The wheel bearings of a delivery robot sit in a housing that stands out from the chassis wall, and this part braces that housing against the top of the wall. Take the axle's centre line where it meets the wall as datum: the housing's flange faces outward 28.5 mm from the wall, with a 37 mm round neck on the axle and four M5 screws at (±23, 8) and (±19, 38) mm, sideways and up; the wall has two M5 threads at (±14, 83), under a lip 93 mm up. A kerb drop pushes the wheel up with 464 N, 72.5 mm out from the wall, and the tyre's inner side runs 51 mm out. It works in spray and grit; 1,000 a year.

The load makes a moment of 464 × 0.0725 = 34 N m at the wall. The further apart the housing's supports are in height, the smaller the forces on them, so the stay reaches up to the two threads at 83 mm.

It is one strip of 2.28 mm aluminium 5052, laser cut, bent twice by 50° and powder coated against the spray. The lower flat lies under the heads of the four housing screws, so it needs no fasteners of its own there. A round notch of 19 mm radius, open downward, clears the neck by 0.5 mm. The legs beside it keep only 2.6 mm of metal between the notch and the holes of the lower screws.

The strut is 48 mm wide and slants back to the wall, where a 16 mm flat takes the upper screws. Their holes are 6 mm, so they absorb the error of two bends. The stay ends 31 mm out, well clear of the tyre.

The model, in build123d:

```python
"""Axle stay. A strut from under the housing's screws to the top of the chassis wall.

The origin lies on the axle's centre line at the wall; z runs out along the axle, y points up.
"""

import math
from build123d import *

THICK = 2.28
CLEAR = {2.2: 2.6, 2.9: 3.4, 3: 3.4, 4: 4.5, 4.2: 4.8, 5: 5.5}  # clearance holes by screw size
CASE_L = 18
GASKET = 0.5
HOUSING_AT = CASE_L + GASKET
HOUSING_FLANGE = 10
HOUSING_D = 37
CASE_SCREWS = [(-23, 8), (23, 8), (-19, 38), (19, 38)]
STAY_AT, STAY_SCREWS = HOUSING_AT + HOUSING_FLANGE, [(-14, 83), (14, 83)]


def level(z):
    """A sketch plane parallel to the wall, z out from it, seen from outside: u is x, v is y."""
    return Plane.XY.offset(z)


def outline(corners, grow=0):
    """A face from corners (u, v) or (u, v, radius), moved outward by grow."""
    spots = [Vector(c[0], c[1]) for c in corners]
    if sum(a.cross(b).Z for a, b in zip(spots, spots[1:] + spots[:1])) < 0:
        return outline(corners[::-1], grow)
    turns = []
    for k, spot in enumerate(spots):
        come, go = (spot - spots[k - 1]).normalized(), (spots[(k + 1) % len(spots)] - spot).normalized()
        half = math.atan2(come.cross(go).Z, come.dot(go)) / 2
        spot = spot + (come + go).cross(Vector(0, 0, 1)).normalized() * (grow / math.cos(half))
        r = corners[k][2] if len(corners[k]) > 2 else 0
        r = r and max(r + grow * math.copysign(1, half), 0.3)
        reach = r * abs(math.tan(half))
        turns.append((spot - come * reach, r and spot + (go - come).normalized() * (r / math.cos(half) - r), spot + go * reach))
    edges = []
    for (start, middle, end), after in zip(turns, turns[1:] + turns[:1]):
        if (end - start).length > 1e-6:
            edges.append(Edge.make_three_point_arc(start, middle, end))
        if (after[0] - end).length > 1e-6:
            edges.append(Edge.make_line(end, after[0]))
    return Face(Wire(edges))


def rods(view, spots, d, start, end, taper=0):
    """Round bosses or holes between two sketch planes, d across at the first."""
    way, length = view(end).origin - view(start).origin, abs(end - start)
    planes = [Plane(view(start).from_local_coords(tuple(spot)), z_dir=way) for spot in spots]
    if taper:
        return [Solid.make_cone(d / 2, d / 2 - taper * length, length, plane) for plane in planes]
    return [Solid.make_cylinder(d / 2, length, plane) for plane in planes]


def cut(tools):
    add(tools, mode=Mode.SUBTRACT)


def sheet(plane, corners, t):
    """A flat of sheet metal, t thick, on the plane."""
    extrude(plane * outline(corners), amount=t, dir=plane.z_dir)


def bend(plane, a, b, angle, t, inner=1):
    """A bend at the edge a to b of a flat that lies left of it; a positive angle folds up; inner: its radius in thicknesses.
    Gives the plane of the next flat: u along the edge from its middle, v onward."""
    a, b = plane.from_local_coords(a), plane.from_local_coords(b)
    edge = Plane((a + b) / 2, x_dir=a - b, z_dir=plane.z_dir)
    axis = Axis(edge.from_local_coords((0, 0, (1 + inner) * t if angle > 0 else -inner * t)), edge.x_dir * math.copysign(1, angle))
    revolve(Face(Wire.make_polygon([a, b, b + plane.z_dir * t, a + plane.z_dir * t])), axis, abs(angle))
    turn = Axis((0, 0, 0), axis.direction)
    return Plane(axis.position + (edge.origin - axis.position).rotate(turn, abs(angle)), x_dir=edge.x_dir, z_dir=edge.z_dir.rotate(turn, abs(angle)))


def flange(plane, a, b, angle, length, t, r=0, inner=1):
    """A bend and a plain flat after it, with corners r at its free end."""
    after, half = bend(plane, a, b, angle, t, inner), math.dist(a, b) / 2
    sheet(after, [(-half, 0), (half, 0), (half, length, r), (-half, length, r)], t)
    return after


half, wide, angle = 24, 30, 50
slant = (STAY_AT - 3 * THICK * (1 - math.cos(math.radians(angle)))) / math.sin(math.radians(angle))
knee = STAY_SCREWS[0][1] - 9 - 3 * THICK * math.sin(math.radians(angle)) - slant * math.cos(math.radians(angle))
with BuildPart() as part:
    with BuildSketch(level(STAY_AT)):
        add(outline([(-wide, 1, 3), (wide, 1, 3), (half, knee - 6), (half, knee), (-half, knee), (-half, knee - 6)]))
        Circle(HOUSING_D / 2 + 0.5, mode=Mode.SUBTRACT)
    extrude(amount=THICK)
    strut = flange(level(STAY_AT), (half, knee), (-half, knee), -angle, slant, THICK)
    flange(strut, (half, slant), (-half, slant), angle, 16, THICK, 4)
    cut(rods(level, STAY_SCREWS, CLEAR[5] + 0.5, -1, THICK + 1) + rods(level, CASE_SCREWS, CLEAR[5], STAY_AT, STAY_AT + THICK))

result = part.part
```
